Design the body-side cover of an exoskeleton's right hip pod; 1,000 a year. It keeps dust and light rain out.

Datum: hip axis and the pod's body-side face. Places: (back, up) in mm; "out": away from the body.

- Outer cover: 1.5 mm wall, rim 4 out. Its outline is R48 about the axis and R30 about (73.5, 73.5), joined by tangents.
- Its bosses for 2.2 mm screws, driven from the body side: (-40, -11) and (-11, -40), ending 33 out; (77, 87), 25 out; (53, 13), 34 out.
- Metal bracket, 1.5 out; its 68.5 mm ring and three post roots, 7.4 wide, at (38, -10), (28, 28) and (-10, 38), reach the datum face. M3 threads at (81, 78.5) and (81, 53.5).
- A 20 mm tube leaves backward, 66 up and 14.5 out, through a notch open to the cover's rim.
- Cable grommet for a 6 mm hole: (13, 48).

This is a shallow tray, moulded in PC-ABS, which is tough enough for knocks. The floor is 1.5 mm thick and fits exactly between the bracket and the datum face. An opening follows the bracket's ring and post roots with 0.25 mm to spare.

Round the rim a lip 1 mm thick rises 2 mm inside the outer cover with 0.2 mm of play, so that dust and splashes meet a step.

The cover's bosses end 25 to 34 mm away. I bring hollow towers up to them, each with a 2 mm floor for the screw head. Short screws then do, and their heads are sunk out of the way. The towers are 8.4 mm across at the root with 5.6 mm wells, and taper by 0.75 degrees so that the long cores release.

The cover's notch would stay open beneath the tube, so a tongue on the rim fills it to 10.5 mm out, cut 0.3 mm clear of the tube. Two 3.5 mm holes take the bracket's screws.

The model, in CadQuery:

```python
"""Right inner shell.

The hip axis is z, which points out from the body-side face at z = 0. The left shell is drawn first, with the brief's (back, up)
turned by -35 degrees about that axis, so that x runs along the outline's upper tangent. Its mirror image is the right shell.
"""

import math
import cadquery as cq

DRAFT = 1.5  # the small radii at the roots of moulded ribs and bosses are left off
POD_R, TAIL_R, TAIL_REACH, TAIL_ANGLE = 48, 30, 104, 45
SEAM_Z = 4
SHELL_WALL, SHELL_FLOOR = 1.5, 1.5
LIP_H, LIP_T, LIP_PLAY = 2, 1, 0.2
TOWER_D, WELL_D, TOWER_FLOOR = 8.4, 5.6, 2  # sunk seats of the shell screws
SHELL_SCREW_HOLE = 2.5
POD_TOWERS = [(-40, -11, 33), (-11, -40, 33), (77, 87, 25), (53, 13, 34)]  # back, up, height
FLANK = math.degrees(math.asin((POD_R - TAIL_R) / TAIL_REACH))
KEY_SLOPE = TAIL_ANGLE - FLANK
BRACKET_RING_D = 68.5
EAR_CIRCLE = 39.5
EAR_R = 3.7
EAR_BLEND_R = 3.5
SADDLE_FROM = 62
SADDLE_L = 24
CAP_SCREW_PITCH = 14
CAP_SCREW_SPAN = 25
FRAME_D = 20
FRAME_UP = 66
FRAME_Z = 14.5
POST_ANGLES = (-60, 0, 60)
HANGER_ANGLE = 75
POD_GROMMET = (6, 4, 9, 1.5)
POD_GROMMET_AT = 50


def polar(radius, degrees):
    return radius * math.cos(math.radians(degrees)), radius * math.sin(math.radians(degrees))


def corners_of(across, along, centre=(0, 0)):
    return [(centre[0] + i * across / 2, centre[1] + j * along / 2) for i, j in ((1, 1), (-1, 1), (-1, -1), (1, -1))]


def tapered(diameter, z0, z1, draft):
    """A round boss or core pin of that diameter at z0, which narrows by the draft on its way to z1."""
    far = diameter / 2 - (z1 - z0) * math.tan(math.radians(draft))
    return cq.Workplane(obj=cq.Solid.makeCone(diameter / 2, far, z1 - z0, cq.Vector(0, 0, z0), cq.Vector(0, 0, 1)))


SADDLE_AT = (SADDLE_FROM + SADDLE_L / 2, FRAME_UP)
CAP_HOLES = corners_of(CAP_SCREW_PITCH, CAP_SCREW_SPAN, SADDLE_AT)


def bracket_room(play):
    """Room for what of the bracket stands through the inner shell: the ring, and the roots of the stop posts."""
    ear_r = EAR_R + play
    room = cq.Workplane("XY").circle(BRACKET_RING_D / 2 + play).extrude(SHELL_FLOOR)
    for angle in POST_ANGLES:
        ear = (
            cq.Workplane("XY")
            .moveTo(*polar(EAR_CIRCLE / 2, angle))
            .slot2D(EAR_CIRCLE + 2 * ear_r, 2 * ear_r, angle)
            .extrude(SHELL_FLOOR)
        )
        room = room.union(ear)
    # the hollow corners lie on the ring, inside the circle of the ears
    room = (
        room.edges("|Z")
        .filter(lambda e: math.hypot(e.Center().x, e.Center().y) < EAR_CIRCLE)
        .fillet(EAR_BLEND_R - play)
    )
    return room.rotate((0, 0, 0), (0, 0, 1), TAIL_ANGLE - KEY_SLOPE)


TO_SHELL = cq.Plane((0, 0, 0), (*polar(1, -KEY_SLOPE), 0), (0, 0, 1))  # (back, up) as it lies in the shell
TAIL_CENTRE = polar(TAIL_REACH, FLANK)


def teardrop(inset, z):
    on_hub = [polar(POD_R - inset, a) for a in (90, 180, 2 * FLANK - 90)]
    on_tail = [
        (TAIL_CENTRE[0] + x, TAIL_CENTRE[1] + y)
        for x, y in (polar(TAIL_R - inset, a) for a in (2 * FLANK - 90, FLANK, 90))
    ]
    return (
        cq.Workplane("XY", origin=(0, 0, z))
        .moveTo(*on_hub[0])
        .threePointArc(*on_hub[1:])
        .lineTo(*on_tail[0])
        .threePointArc(*on_tail[1:])
        .close()
    )


def tube_way(grow):
    """The notch in which the side tube leaves the pod's tail."""
    radius = FRAME_D / 2 + grow
    side_x, side_y = polar(radius, 4)
    run_x, run_y = polar(FRAME_Z, 4 - 90)
    return (
        cq.Workplane("YZ", origin=(SADDLE_AT[0] + 5, FRAME_UP, FRAME_Z))
        .moveTo(side_x, side_y)
        .threePointArc((0, radius), (-side_x, side_y))
        .lineTo(-side_x - run_x, side_y + run_y)
        .lineTo(side_x + run_x, side_y + run_y)
        .close()
        .extrude(2 * TAIL_REACH)
        .rotate((0, 0, 0), (0, 0, 1), -KEY_SLOPE)
    )


def inner_body(inset):
    """The black inner shell's outer body, or its room."""
    if inset:
        return teardrop(inset, SHELL_FLOOR).extrude(SEAM_Z + LIP_H, taper=-0.5)
    foot_inset = SEAM_Z * math.tan(math.radians(DRAFT))
    return teardrop(foot_inset, 0).extrude(SEAM_Z, taper=-DRAFT).faces("<Z").edges().fillet(1.5)


def tower(height):
    """A hollow post that rises to that height, and the well in which its screw is sunk."""
    seat = height - TOWER_FLOOR
    post = tapered(TOWER_D, 1, height, 0.75)
    well = tapered(WELL_D, 0, seat, 0.75)
    hole = cq.Workplane("XY", origin=(0, 0, seat)).circle(SHELL_SCREW_HOLE / 2).extrude(TOWER_FLOOR)
    return post, [well, hole]


SHELL_FIXINGS = [CAP_HOLES[0], CAP_HOLES[3]]


def make_left_inner_shell():
    lip = SHELL_WALL + LIP_PLAY

    # closes the white shell's notch under the side tube
    tongue = (
        teardrop(0, SEAM_Z)
        .extrude(FRAME_Z - SEAM_Z - 4, taper=DRAFT)
        .cut(teardrop(lip + LIP_T - 0.02, SEAM_Z).extrude(FRAME_Z, taper=-0.5))
        .intersect(tube_way(0.15))
    )

    tube = (
        cq.Workplane("YZ", origin=(SADDLE_AT[0], FRAME_UP, FRAME_Z))
        .circle(FRAME_D / 2 + 0.3)
        .extrude(TAIL_REACH)
        .rotate((0, 0, 0), (0, 0, 1), -KEY_SLOPE)
    )
    shell = (
        inner_body(0)
        .union(teardrop(lip, SEAM_Z).extrude(LIP_H, taper=DRAFT))
        .union(tongue)
        .cut(inner_body(lip + LIP_T))
        .cut(tube)
    )

    for back, up, height in POD_TOWERS:
        at = TO_SHELL.toWorldCoords((back, up))
        post, well = tower(height)
        shell = shell.union(post.translate(at))
        for w in well:
            shell = shell.cut(w.translate(at))

    shell = shell.cut(bracket_room(0.25))
    fixings = cq.Workplane(TO_SHELL).pushPoints(SHELL_FIXINGS).circle(3.5 / 2).extrude(SHELL_FLOOR)
    grommet = (
        cq.Workplane(TO_SHELL)
        .moveTo(*polar(POD_GROMMET_AT, HANGER_ANGLE))
        .circle(POD_GROMMET[0] / 2)
        .extrude(SHELL_FLOOR)
    )
    return shell.cut(fixings).cut(grommet)


result = make_left_inner_shell().mirror("YZ")
```
